Behind the window of a table radio a wheel turns the tuning capacitor and shows the station. Distances are forward from the circuit board's front. The capacitor's 6 mm shaft, with two flats 4 mm apart and an M2.5 thread in its end, reaches 3.9 mm and turns 180 degrees. A fixed needle's back is at 10.8 mm, and the window shows the wheel from 6 mm above its axis out to a radius of 23. A 0.5 mm cord in the plane at 4.3 mm comes from a shaft 44.3 mm away, where it runs on an 8 mm circle; that shaft should turn at least two and a half times. An extension spring, 3 mm across and 25 long when stretched, must ride on the wheel and pull both cord ends with 4 N. A control's 7 mm bush stands 33.5 mm below the axis, and the back of the case's recess for its knob, 23.6 mm across, is at 8.3 mm. The capacitor's two screw heads, 5 mm across and 2.1 mm high, stand on the board 7 mm above and below the axis. 50,000 a year.

The wheel is drum, scale and spring carrier in one, so it is moulded. Acetal is tough enough for a small hook under constant pull. Two slides form the groove.

The drum is 50 mm: with the cord, 50.5 / 8 × 0.5 = 3.16 turns. Its 53 mm rim clears the neighbouring bush by 3.5 mm. The front face, 7.5 mm from the board, stays 3.3 mm behind the needle and 0.8 mm behind the knob's recess, and carries the AM and FM marks, sunk 0.3 mm.

The cord's ends enter through a closed eye in the rim, so a slack cord can't jump out. The spring lies behind the 1.6 mm web on a hook with a 2.2 mm nose. A window in the web lets the mould form the nose's underside. The hook lies below the axis at mid travel, so the dial's window never shows it.

The hub fits the shaft's flats with 0.06 mm of play, and a sunk M2.5 screw holds it. At 8.2 mm across it clears the capacitor's screw heads by 0.4 mm.

The part in CadQuery (millimetres):

```python
"""Dial wheel. A drum for the cord, its gate on x. Its face is the scale; the cord's spring lies in its back, on a hook.
The spring's eye passes the hook's nose only with the spring turned square to it, and board.
The origin is on the axis at the wheel's front face, 7.5 mm forward of the board's front, and z runs forward.
WHEEL_FRONT, CORD_DEPTH and BOARD_FRONT are depths back from the case's front face."""

from math import atan2, degrees, radians, tan
import cadquery as cq

DIAL_X, DIAL_Z = 41.5, 59
DIAL_AT = (DIAL_X, DIAL_Z)
TICKS = {18.5: (-62, -38, 0, 40, 65, 100), 13: (-55, -20, 20, 65, 105)}
TICK_L, TICK_W, TICK_DEEP = 3.5, 0.8, 0.3
DIAL_SET = 20  # clockwise from the capacitor's mid travel, where its flats stand square
KNOB_Z, KNOB_PITCH = 25.5, 29
TUNING_AT = (DIAL_X + KNOB_PITCH, KNOB_Z)
SHAFT_D = 6
CORD_DEPTH = 7.7
WHEEL_FRONT, WHEEL_W, WEB_T, HUB_D = 4.5, 5, 1.6, 8.2
DRUM_D, DRUM_FLANGE, DRUM_RIM, GROOVE_FLOOR, GROOVE_W, GATE_W, GATE_H = 50, 1.5, 1.7, 0.8, 1.8, 3, 1.6
TENSION_WIRE = 0.4
TENSION_L = 25
TENSION_SKEW, BIGHT_L = 20, 14  # these put the spring's hook where the dial's window never shows it
HOOK_W, HOOK_ROOT, HOOK_TOP, HOOK_H, HOOK_NOSE, HOOK_NOSE_T, HOOK_WINDOW = 1.3, 2.2, 0.9, 3.5, 2.2, 1.2, 3.2
BOARD_FRONT = 12
BOARD_T = 1.6
BOARD_BACK = BOARD_FRONT + BOARD_T
CAP_SHAFT = 5.5
CAP_FLATS = 4
CAP_SCREW_HOLE = 2.7
SOCKET_DEEP, SOCKET_FLOOR = BOARD_BACK - CAP_SHAFT - WHEEL_FRONT, 1.3  # in the dial wheel


def slope(angle):
    return tan(radians(angle))


def peg(d, length, draft=0.6):
    """A drafted boss or core pin along z, d across at z = 0 and wider beyond."""
    return cq.Workplane(obj=cq.Solid.makeCone(d / 2, d / 2 + length * slope(draft), length))


def way(a, b):
    return degrees(atan2(b[1] - a[1], b[0] - a[0]))


GATE_WAY = way(TUNING_AT, DIAL_AT)  # at mid travel the wheel's gate faces away from the tuning shaft
GATE = cq.Location((DRUM_D / 2, 0, WHEEL_FRONT - CORD_DEPTH), (0, 0, 1), 180 - TENSION_SKEW)  # where the cord enters the wheel, x along its spring
HOOK = GATE * cq.Location((BIGHT_L + TENSION_L - TENSION_WIRE, 0, CORD_DEPTH - WHEEL_FRONT - WEB_T))  # on the web's back, at the face that the spring pulls on


def tapered(width, length, start, end, r=0, at=(0, 0), draft=1):
    """A drafted block along z, width x length at end and larger toward start, which lies above."""
    grow = (start - end) * slope(draft)
    outline = cq.Sketch().rect(width + 2 * grow, length + 2 * grow)
    if r:
        outline = outline.vertices().fillet(r + grow)
    return cq.Workplane("XY", origin=(*at, start)).placeSketch(outline).extrude(end - start, taper=draft)


def cord_gate():
    """A closed eye straight through the wheel's rim, which keeps the slack cord."""
    eye = tapered(GATE_H, GATE_W, DRUM_FLANGE, -DRUM_RIM - 0.5, 0.3)
    return eye.val().moved(cq.Location(GATE.toTuple()[0], (0, 1, 0), 90))


def hook_window():
    """Through the wheel's web, up to the underside of the hook's nose."""
    window = tapered(HOOK_WINDOW, HOOK_WINDOW, WEB_T, HOOK_NOSE_T - HOOK_H, at=(HOOK_WINDOW / 2, 0), draft=3)
    return window.val().moved(HOOK)


floor, rim, groove = DRUM_D / 2, DRUM_D / 2 + DRUM_FLANGE, WHEEL_FRONT - CORD_DEPTH
hook = (
    cq.Workplane("XZ")
    .polyline([(-HOOK_ROOT, 0), (-HOOK_TOP, -HOOK_H), (HOOK_NOSE, -HOOK_H), (HOOK_NOSE, 0)])
    .close()
    .extrude(HOOK_W, both=True)
    .intersect(tapered(4 * HOOK_NOSE, HOOK_W, 0, -HOOK_H))
)
wheel = (
    cq.Workplane("XZ")
    .polyline([
        (0, 0),
        (0, -WEB_T),
        (floor - DRUM_RIM - 0.1, -WEB_T),
        (floor - DRUM_RIM, -WHEEL_W),
        (rim, -WHEEL_W),
        (rim, groove - GROOVE_W / 2),
        (floor, groove - GROOVE_FLOOR / 2),
        (floor, groove + GROOVE_FLOOR / 2),
        (rim, groove + GROOVE_W / 2),
        (rim, 0),
    ])
    .close()
    .revolve(360, (0, 0, 0), (0, 1, 0))
    .union(peg(HUB_D, BOARD_FRONT - WHEEL_FRONT - 1).translate((0, 0, WHEEL_FRONT - BOARD_FRONT + 0.5)))
    .union(hook.val().moved(HOOK))
    .cut(cord_gate())
    .cut(hook_window())
)

# two flats on the capacitor's shaft
socket = (
    cq.Sketch()
    .circle(SHAFT_D / 2 + 0.03)
    .rect(CAP_FLATS + 0.06, 2 * SHAFT_D, angle=-GATE_WAY, mode="i")
)
wheel = wheel.cut(cq.Workplane("XY", origin=(0, 0, -SOCKET_DEEP)).placeSketch(socket).extrude(-WHEEL_W))
wheel = (
    wheel.faces(">Z")
    .workplane(origin=(0, 0, 0))
    .cboreHole(CAP_SCREW_HOLE, 2 * 2.7, SOCKET_DEEP - SOCKET_FLOOR)
)

ticks = [
    cq.Location((0, 0, 0), (0, 0, 1), DIAL_SET - GATE_WAY - a) * cq.Location((0, r, 0))
    for r, angles in TICKS.items()
    for a in angles
]
wheel = wheel.cut(cq.Workplane("XY").pushPoints(ticks).rect(TICK_W, TICK_L).extrude(-TICK_DEEP))

result = wheel
```
